This is the backbone of a robot hand, 100 a year. Datum: the wrist's axis and the palm's base; z to the fingertips, y to the back.

- Wrist plate: top at z 11, M3 screws from below at x ±18, y −7 and 11, dowels at x ±18, y 4.3.
- Four finger units: knuckles at x 33, 11, −11, −33 and z 136, 141, 136, 131. Their backs lie at y 14.5, with M2.5 threads 8.2 mm to each side, 25 and 45 mm below the knuckle. A key 6.6 mm wide stands out behind, 49 to 53 mm below it.
- Thumb plate: one M3 screw at x 27.5, z 31.5, seat at y −10.5.
- Four circuit boards behind, 17 × 74 mm, centred at x ±8.9 and ±26.7, z 77.5. Each has two M2 screws: one 33.5 mm below its centre, one 24 mm above it and 5.2 mm nearer the hand's middle.
- Controller board: on 4 mm spacers on the foot, M2 screws from above at x ±7, y 1.5.
- Shells: inner faces at x ±47.7, with screw bosses that reach in to x ±46.7, M2 screws from both sides at y −5, z 107; y 0, z 68; y 12.5, z 68 and 45.

Each finger takes 20 N, 97 mm above its knuckle, forward or back.

Four fingers push with 80 N at about z 233, so the foot sees 80 N × 222 mm = 17.8 N m. I mill the frame in one piece from 7075: a joint between foot and back would sit where the moment is greatest.

A back plate 3.5 mm thick, from y 14.5 to 18, carries the finger units. Each key drops into a slot 6.7 mm wide. Along the sides run rails 2.8 mm thick, which also take the shells' screws. Below, two legs as deep as the 6 mm foot, 28.5 mm, lead into the wrist.

The weakest plain section is at z 49, between legs and fingers: 80 N × 184 mm on about 360 mm³ gives 41 MPa. Corners add to that, so the legs meet the foot in radii of more than 4 mm. The steps in the rails' front edges, at z 50 and at the legs' tops, are still drawn sharp. There 41 MPa can triple to about 120: well under 7075's yield of some 500, but not far from the 160 or so that it bears in endless cycles. Mill these corners with a 1 mm radius.

A post inside one leg takes the thumb plate's screw. Windows let the motors' leads through to the boards, which stand on 2.5 mm bosses. One foot dowel has a slot.

The part in build123d (millimetres):

```python
"""Frame."""

import cmath
import math
from build123d import *

SLIP = 0.02  # on a hole whose pin is bonded or clamped
SIDE = 0.05  # between a finger unit's key and each side of its slot
LEAD = 0.3  # lead-in of holes
DOWEL_SLOT = 0.3  # each way, in the slot of a dowel that only clocks a piece about its pilot or first dowel
CORNER = 1.6  # inside corners keep the smallest cutter's radius
PITCH = {1.6: 0.35, 2: 0.4, 2.5: 0.45, 3: 0.5, 4: 0.7, 6: 0.5, 8: 0.5, 9: 0.5, 12: 0.75, 48: 1}
CLEAR = {1.6: 1.8, 2: 2.2, 2.5: 2.7, 3: 3.4, 4: 4.5}
SUNK = {2: 4.5, 2.5: 5.6}  # ISO 10642 heads
PAST_REAMER = 0.6  # a blind hole is drilled so much deeper than it is reamed
FINGERS = {"index": (33, 136, 0), "middle": (11, 141, 0), "ring": (-11, 136, 0), "little": (-33, 131, -8)}
KNUCKLE_Y = -1
MODULE_HALF = 10.8
POST_IN = 5.6
MODULE_BACK = 15.5
TAB_HALF = 3.3
PLATE_FOOT = -53
PLATE_FRONT = -9.5
POST_X = (POST_IN + MODULE_HALF) / 2
FRAME_SCREWS = (-25, -45)
SIDE_SCREWS = {"palm": [(-5, 107), (0, 68)], "back": [(12.5, 68), (12.5, 45)]}  # y, z
FRAME_FRONT, FRAME_T = KNUCKLE_Y + MODULE_BACK, 3.5
FRAME_BACK = FRAME_FRONT + FRAME_T
RAIL_IN, RAIL_OUT, RAIL_EAR, RAIL_FRONT, HIP_FRONT, FOOT_HALF, FOOT_T = 43.9, 46.7, -8, -3, 1, 23.5, 6
FOOT_IN, LEG_FILLET, LEG_TOPS, HIP_Z = 19.6, 4.2, (33, 36), 42.5
THUMB_PLATE_BACK = KNUCKLE_Y + PLATE_FRONT
FOOT_SCREWS = [(x, y) for x in (-18, 18) for y in (-7, 11)]
FOOT_DOWELS = [(-18, 4.3), (18, 4.3)]
WRIST_T = 11
POST_SCREW = (27.5, 31.5)
POST_R = 3.2
DRIVER_X = (26.7, 8.9, -8.9, -26.7)
DRIVER_Z = 77.5
DRIVER_STANDOFF = 2.5
DRIVER_HOLES = [(0, -33.5), (-5.2, 24), (5.2, 24)]
CONTROLLER_AT = (0, 1.5, 21)
CONTROLLER_HOLES = [(-7, 0), (7, 0)]
X, Y, Z = Vector(1, 0, 0), Vector(0, 1, 0), Vector(0, 0, 1)
CUT = Mode.SUBTRACT
HOLES = []
SLOTS = []


def turned(angle):
    return cmath.rect(1, math.radians(angle))


def angle_of(point):
    return math.degrees(cmath.phase(point))


def outline(*corners):
    """A face whose edge runs anticlockwise round the circles (centre, radius): 0 is a sharp corner, a negative radius a hollow."""
    corners = [c if isinstance(c, tuple) else (c, 0) for c in corners]
    flat, runs, edges = lambda p: (p.real, p.imag), [], []
    for (a, ra), (b, rb) in zip(corners, corners[1:] + corners[:1]):
        out = -1j * (b - a) / abs(b - a) * cmath.rect(1, -math.asin((rb - ra) / abs(b - a)))
        runs.append((a + ra * out, b + rb * out, out))
    for k, (centre, radius) in enumerate(corners):
        (_, start, before), (end, onward, after) = runs[k - 1], runs[k]
        if abs(end - start) > 1e-6:
            way = math.copysign(1, radius)
            sweep = way * (way * cmath.phase(after / before) % math.tau)
            edges.append(Edge.make_three_point_arc(flat(start), flat(centre + radius * before * cmath.rect(1, sweep / 2)), flat(end)))
        edges.append(Edge.make_line(flat(end), flat(onward)))
    return Face(Wire(edges))


def oblong(u0, u1, v0, v1, r=0):
    return outline(*((complex(u, v), r) for u, v in ((u0 + r, v0 + r), (u1 - r, v0 + r), (u1 - r, v1 - r), (u0 + r, v1 - r))))


def disc(centre, radius):
    return Face(Wire.make_circle(radius)).moved(Pos(centre.real, centre.imag))


def prism(sketch, axis, start, end, mode=Mode.ADD):
    """Extrudes a sketch in (y, z), (x, z) or (x, y) along the third axis."""
    plane = Plane.YZ if axis == X else Plane.XZ if axis == Y else Plane.XY
    return extrude(sketch.moved(Pos(axis * min(start, end)) * plane.location), abs(end - start), dir=axis, mode=mode)


def spun(profile, origin=(0, 0, 0), way=Z, mode=Mode.ADD):
    """Revolves (radius, height) points about the line from origin along way."""
    plane = Plane(origin, z_dir=way)
    points = [plane.from_local_coords((r, 0, h)) for k, (r, h) in enumerate(profile) if (r, h) != profile[k - 1]]
    return revolve(Face(Wire.make_polygon(points)), Axis(origin, way), mode=mode)


def hole(mouth, way, d, depth, kind="drill", blind=False, sink=None, bore=None, both=False, flat=False):
    """A drilled, reamed or tapped hole with its lead-in, countersink (diameter) or counterbore (diameter, depth); both: a lead-in at its far mouth too; flat: a flat floor."""
    sink = sink or (d + 2 * LEAD if kind == "ream" else None)
    HOLES.append(dict(at=tuple(Vector(mouth)), way=tuple(way), d=d, depth=depth, kind=kind, blind=blind, sink=sink, bore=bore, flat=flat))
    r, wide = d / 2, (sink or d) / 2
    profile = [(0, 0), (bore[0] / 2, 0), (bore[0] / 2, bore[1]), (r, bore[1])] if bore else [(0, 0), (wide, 0), (r, wide - r)]
    core, past = {"drill": (r, 0), "ream": (r - 0.1, PAST_REAMER), "tap": (r - PITCH.get(d, 0) / 2, 2 * PITCH.get(d, 0))}[kind]
    point = [(core, depth), (core, depth + past), (0, depth + past + core * math.tan(math.radians(0 if flat else 20)))]
    if both:
        HOLES.append(HOLES[-1] | dict(at=tuple(Vector(mouth) + way * depth), way=tuple(-way), kind="sink"))
    spun(profile + ([(r, depth + r - wide), (wide, depth)] if both else [(r, depth)]) + (point if blind else [(0, depth)]), mouth, way, CUT)


def dowel_slot(mouth, way, toward, d, depth):
    """An upright milled slot with its lead-in; it points toward the pilot or dowel about which it clocks the piece."""
    mouth = Vector(mouth)
    centre, run = complex(mouth.X, mouth.Y), DOWEL_SLOT * turned(angle_of(toward - complex(mouth.X, mouth.Y)))
    SLOTS.append(dict(ends=(centre - run, centre + run), mouth=mouth.Z, way=way.Z, d=d, depth=depth))
    prism(outline((centre - run, d / 2), (centre + run, d / 2)), Z, mouth.Z, mouth.Z + way.Z * depth, CUT)
    for end in (centre - run, centre + run):
        spun([(0, 0), (d / 2 + LEAD, 0), (d / 2, LEAD), (0, LEAD)], (end.real, end.imag, mouth.Z), way, CUT)
    along = Vector(run.real, run.imag).normalized()
    flanks = [mouth + way.cross(along) * side * (d / 2 + LEAD - down) + way * down for side, down in ((-1, 0), (1, 0), (1, LEAD), (-1, LEAD))]
    extrude(Face(Wire.make_polygon(flanks)), DOWEL_SLOT, both=True, mode=CUT)


def driver_screws():
    """x, z of the two screws of each driver board: below, and the upper one that lies over a tine of the frame."""
    return [(x + u, DRIVER_Z + v) for x in DRIVER_X for u, v in (DRIVER_HOLES[0], DRIVER_HOLES[1 if x > 0 else 2])]


foot, knuckles = WRIST_T + FOOT_T, sorted(f[:2] for f in FINGERS.values())
tops = [(x, z + FRAME_SCREWS[0] + 4.3) for x, z in reversed(knuckles)]
steps = [complex((a[0] + b[0]) / 2 + shift * (z < max(a[1], b[1])), z) for a, b in zip(tops, tops[1:]) for shift, z in ((3, a[1]), (-3, b[1]))]
crown = [complex(RAIL_OUT, tops[0][1]), *steps, complex(-RAIL_OUT, tops[-1][1])]
hollow, hip, post = complex(FOOT_HALF + 4.3, foot - 1.5), complex(RAIL_OUT - 6, HIP_Z), complex(*POST_SCREW)
r = LEG_FILLET
ankle, groin = complex(FOOT_IN - r, foot + r), complex(RAIL_IN - r, 45)
with BuildPart() as p:
    prism(outline(complex(-FOOT_HALF, WRIST_T), complex(FOOT_HALF, WRIST_T), (hollow, -4.3), (hip, 6), *crown,
                  (-hip.conjugate(), 6), (-hollow.conjugate(), -4.3)), Y, THUMB_PLATE_BACK, FRAME_BACK)
    inside = outline((-ankle.conjugate(), r), (ankle, r), (post - 6.2 - 4.2j, r), (post, -POST_R), (post + 4.9 + 5.7j, r), (groin, r),
                     complex(RAIL_IN, 130), complex(-RAIL_IN, 130), (-groin.conjugate(), r))
    prism(inside, Y, -20, FRAME_FRONT, CUT)
    for top, front in ((130, RAIL_EAR), (SIDE_SCREWS["palm"][0][1] - 4, RAIL_FRONT), (50, HIP_FRONT)):
        for side, leg in zip((-1, 1), LEG_TOPS):
            prism(oblong(-20, front, leg, top), X, 0, side * 60, CUT)
    for x, z in knuckles:
        prism(oblong(x - TAB_HALF - SIDE, x + TAB_HALF + SIDE, z + PLATE_FOOT - CORNER, 135, CORNER), Y, 0, 20, CUT)
        for side in (-1, 1):
            for rise in FRAME_SCREWS:
                hole((x + side * POST_X, FRAME_BACK, z + rise), -Y, CLEAR[2.5], FRAME_T, sink=SUNK[2.5])
    for side in (-1, 1):
        prism(oblong(*sorted((side * 3, side * 39)), 48, 71, 4), Y, 0, 20, CUT)
    prism(outline((-14 + 25j, 4), (14 + 25j, 4), (22.5 + 36.5j, 3.5), (-22.5 + 36.5j, 3.5)), Y, 0, 20, CUT)
    for x, z in driver_screws():
        prism(disc(complex(x, z), 2.2), Y, FRAME_BACK, FRAME_BACK + DRIVER_STANDOFF)
        hole((x, FRAME_BACK + DRIVER_STANDOFF, z), -Y, 2, FRAME_T + DRIVER_STANDOFF, "tap")
    for x, y in FOOT_SCREWS:
        hole((x, y, WRIST_T), Z, 3, FOOT_T + 3.4, "tap")
    pinned, clocked = FOOT_DOWELS
    hole((*pinned, WRIST_T), Z, 3 + SLIP, 4, "ream", blind=True)
    dowel_slot((*clocked, WRIST_T), Z, complex(*pinned), 3 + SLIP, 4)
    for u, v in CONTROLLER_HOLES:
        hole((CONTROLLER_AT[0] + u, CONTROLLER_AT[1] + v, WRIST_T), Z, 2, FOOT_T, "tap")
    hole((post.real, THUMB_PLATE_BACK, post.imag), Y, 3, 6.2, "tap", blind=True)
    for side in (-1, 1):
        for y, z in SIDE_SCREWS["palm"] + SIDE_SCREWS["back"]:
            hole((side * RAIL_OUT, y, z), -side * X, 2, RAIL_OUT - RAIL_IN + 0.3, "tap")

result = p.part
```
